The gripper jaws of a small robot are stacks of flat steel plates, four to a jaw, at a pitch of 20 mm. Twelve spacers a year keep the plates apart, six in each jaw.

- The facing plate surfaces are 17 mm apart.
- An M4 screw runs through each row of three spacers and clamps the stack with about 3 kN.
- Up to 16 mm of room across, round the screw's axis.
- The row must stay straight, so that the fingers remain parallel and the other jaw's fingers can pass between them.
- The jaws hang at the end of a long arm, so mass counts.
- Rain and dirt reach every surface.

With 3 kN of clamping and mass at the arm's end to save, a small aluminium tube is enough. At 8 mm outside and 4.3 mm inside, its chamfered end faces carry about 125 MPa, well below the yield of 6061-T6. It weighs under 2 g.

The bore gives an M4 screw 0.3 mm of play: it slides on freely, yet the spacer cannot shift far off the axis. The outside takes only half the room allowed, so dirt finds little to lodge on between the plates.

The length of 17 mm sets the finger pitch, and errors add up over three in a row. Each piece is therefore turned from bar, parted off and then faced, which gives square ends and equal lengths. Small chamfers let the ends sit flat on the plates. Powder coat protects the outside against rain.

The part in CadQuery (millimetres):

```python
"""Finger spacer."""

import cadquery as cq

FINGER_T = 3
FINGER_PITCH = 20

result = (
    cq.Workplane("XY")
    .circle(8 / 2)
    .circle(4.3 / 2)
    .extrude(FINGER_PITCH - FINGER_T)
    .edges("%CIRCLE")
    .chamfer(0.3)
)
```
